Inside a small air gripper, this part turns pressure of 4 to 6 bar into a downward push on a set of spring fingers. It runs 1.8 mm in a stainless bore of 9 mm. Taking its lower face as datum, the fingers' shank, 6.3 mm in diameter, bears there with an M3 stud 4.2 mm long above it, and a return spring 8.1 mm across pushes up beside it with 6.4 to 7.8 N. At rest the upper face, at 8 mm, lies against a cap with a 4.2 mm air hole. A greased U-cup seal, 6 × 9 × 2.1 mm, has to be carried and stretched on. The fingers are changed now and then, so the joint must come apart. We need 400 a year.

Brass runs well against a stainless bore and cuts quickly from bar. The body is 8.95 mm in diameter, so the seal touches the bore and the metal has 0.05 mm of play. The seal's groove is 2.5 mm wide for a 2.1 mm cup and starts 1.5 mm up. Its 6 mm root leaves 1.5 mm of wall round the M3 thread, which is 5 mm deep for the 4.2 mm stud.

The upper face needs help to start. Resting on the cap, it could show the air only the 4.2 mm hole: 13.9 mm² × 0.4 = 5.5 N at 4 bar, less than the spring's 6.4 N. A slot 1.5 mm wide and 0.6 mm deep across the face lets the air spread over the full 64 mm², which gives 25 N.

Two flats 7 mm apart at the top hold the part while the fingers are screwed in or out.

CAD program (FreeCAD, mm):

```python
"""Piston. The flats take a spanner, and the slot lets the air spread under the cap."""

import math
import FreeCAD as App
import Part
from FreeCAD import Vector

M3 = (3, 0.5)
BREAK, LEAD_IN = 0.4, 0.3  # chamfers on edges, and at tapped holes
BORE = 9
PISTON_D, PISTON_L, PISTON_TAP, PISTON_FLATS, PISTON_FLAT_H, AIR_SLOT_W, AIR_SLOT_H = BORE - 0.05, 8, 5, 7, 2.5, 1.5, 0.6
CUP_Z = 1.5
CUP_ROOT = 6
CUP_GROOVE = 2.5
ORIGIN, AXIS_Z = Vector(0, 0, 0), Vector(0, 0, 1)


def half_section(*points):
    """The half section of a round piece about Z, from (diameter, z) corners."""
    corners = [Vector(d / 2, 0, z) for d, z in points]
    return Part.Face(Part.makePolygon(corners + corners[:1]))


def core(thread):
    return thread[0] - thread[1]


def drilled_depth(thread, length):
    return length + 2 * thread[1]


def tapped(thread, length, depth=None, z=0, way=-1):
    """Half section of a blind tapped hole that starts at z: lead-in, thread, core hole and drill point."""
    d, depth = thread[0], depth or drilled_depth(thread, length)
    point = core(thread) / 2 / math.tan(math.radians(70))
    corners = [(0, 0), (d + 2 * LEAD_IN, 0), (d, LEAD_IN), (d, length), (core(thread), length), (core(thread), depth), (0, depth + point)]
    return half_section(*[(across, z + way * along) for across, along in corners])


def beyond_flats(across_flats, z, height):
    """What two spanner flats, facing +X and -X, take off a round piece, from z up."""
    return [
        Part.makeBox(across_flats, 2 * across_flats, height, Vector(x, -across_flats, z))
        for x in (across_flats / 2, -1.5 * across_flats)
    ]


def piston_outline():
    return [(PISTON_D - 0.2, 0), (PISTON_D, 0.3), (PISTON_D, PISTON_L - BREAK), (PISTON_D - 2 * BREAK, PISTON_L)]


z0, z1 = CUP_Z, CUP_Z + CUP_GROOVE
piston = half_section((0, 0), *piston_outline(), (0, PISTON_L)).revolve(ORIGIN, AXIS_Z, 360)
groove = half_section((CUP_ROOT, z0), (BORE, z0), (BORE, z1), (CUP_ROOT, z1)).revolve(ORIGIN, AXIS_Z, 360)
piston = piston.cut(groove)
piston = piston.cut(tapped(M3, PISTON_TAP, way=1).revolve(ORIGIN, AXIS_Z, 360))
for side in beyond_flats(PISTON_FLATS, PISTON_L - PISTON_FLAT_H, PISTON_FLAT_H):
    piston = piston.cut(side)
air_slot = Part.makeBox(2 * BORE, AIR_SLOT_W, 2 * AIR_SLOT_H, Vector(-BORE, -AIR_SLOT_W / 2, PISTON_L - AIR_SLOT_H))
piston = piston.cut(air_slot)

result = piston.removeSplitter()
Part.show(result)
```
